A swimmer is towed by two upright grips under the carrier plate of an underwater scooter. Design the stiff inside of a grip, which also serves to screw it on by hand. Heights are measured down from the plate's underside, on the grip's axis.

- Plate: 5 thick, with a hole of 8.5. An M8 thread starts at its top face and is 6.4 deep.
- Bolt: M8 × 14, hexagon head 13 across flats and 5.3 high; it is glued into the grip and turns with it.
- Rubber sleeve: bore 27.5 at 12 down, 25.7 at 107 down; 33 outside. It has a 3 mm drain in its end.
- An O-ring, 27 × 2, drags on the plate so that the grip can't work loose.
- Pull: 105 N sideways at 61 down. Tightening: 2 N·m by hand.
- It floods, and must let its air out.
- Two a scooter, 2,000 a year, in seawater.

The pull bends the grip where its tube meets the top web. There the tube is 27.7 outside and 20.5 inside, and 105 N × 57 mm gives about 4 MPa. PA6-GF30 carries that wet, and moulding suits the long hollow shape.

The web is 3.7 thick. With the 5 mm plate that leaves 5.3 mm of the bolt in its thread. A hexagonal pocket of 13.1, backed by six ribs, turns the bolt's head. A collar of 35.9 spreads the seat on the plate: the pull tips the grip about its edge with 6.4 N·m, which asks 360 N of the bolt, and 2 N·m by hand gives some 800.

The O-ring's groove is 1.55 deep, so the cord is squeezed by 0.45. Between collar and tube the part is hollow, to keep the walls even. The bore widens toward its open end, so the long core draws. A 3.5 mm vent, drilled between two ribs near the top, lets the air out.

The model, in build123d:

```python
"""Grip core. z = 0 is the plate's top face, 5 above the underside from which the brief measures; the grip hangs toward -z."""

import math
from build123d import *

Y = Vector(0, 1, 0)
Z = Vector(0, 0, 1)
DRAFT = 0.6
PLATE_T = 5
GRIP_D = 35.9
GRIP_LENGTH = 123
CAP_HEIGHT = 8
GRIP_COLLAR = 12
GRIP_TUBE_D = 27.5
GRIP_WEB = 3.7
GRIP_VENT = (3.5, -13)
FRICTION_GROOVE = (13.6, 16.3, 1.55)  # radii and depth, for an O-ring 27 x 2 that drags on the plate and keeps the grip from unscrewing


def slope(degrees):
    return math.tan(math.radians(degrees))


def peg(at, way, d, length, draft=DRAFT):
    """A boss or core pin that is d across at its root and narrows along its way."""
    plane = Plane(at, z_dir=way)
    return Solid.make_cone(d / 2, d / 2 - length * slope(draft), length, plane) if draft else Solid.make_cylinder(d / 2, length, plane)


def pad(xs, ys, zs, way, draft=DRAFT):
    """A rib or block that narrows along its way."""
    spans, k = [sorted(v) for v in (xs, ys, zs)], [abs(v) for v in way].index(1)
    ends = spans[k][::int(tuple(way)[k])]
    (i, j), wires = [n for n in range(3) if n != k], []
    for level, inset in zip(ends, (0, abs(ends[1] - ends[0]) * slope(draft))):
        corners = [{k: level, i: spans[i][a] + inset * (1 - 2 * a), j: spans[j][b] + inset * (1 - 2 * b)} for a, b in ((0, 0), (1, 0), (1, 1), (0, 1))]
        wires.append(Wire.make_polygon([(c[0], c[1], c[2]) for c in corners]))
    return Solid.make_loft(wires, ruled=True)


GRIP_END = CAP_HEIGHT - GRIP_LENGTH
GRIP_TUBE = [(GRIP_TUBE_D / 2 - 0.9, GRIP_END + 3), (GRIP_TUBE_D / 2, -PLATE_T - GRIP_COLLAR)]
moulded = False

top, web, skirt, r = -PLATE_T, -PLATE_T - GRIP_WEB, -PLATE_T - GRIP_COLLAR, GRIP_D / 2
inner, outer, depth = FRICTION_GROOVE
with BuildPart() as core:
    with BuildSketch(Plane.XZ):
        Polygon((4.1, top), (inner, top), (inner, top - depth), (outer, top - depth), (outer, top), (r, top), (r - 0.3, skirt), (r - 2.1, skirt), (r - 2.3, web),
                (GRIP_TUBE_D / 2 + 0.12, web), *GRIP_TUBE[::-1], (GRIP_TUBE[0][0] - 1.6, GRIP_TUBE[0][1]), (GRIP_TUBE_D / 2 - 3.5, web), (4.1, web), align=None)
    revolve(axis=Axis.Z)
    add([pad((5, 11.5), (-2.2, 2.2), (web - 6, web), -Z, 0.52).rotate(Axis.Z, k * 60) for k in range(6)])  # six ribs take the corners of the bolt's head
    with BuildSketch(Plane.XY.offset(web)):
        RegularPolygon(6.55, 6, major_radius=False)
    extrude(amount=-6, taper=-0.52, mode=Mode.SUBTRACT)
    if not moulded:
        add(peg((0, -r, GRIP_VENT[1]), Y, GRIP_VENT[0], 9, 0), mode=Mode.SUBTRACT)

result = core.part
```
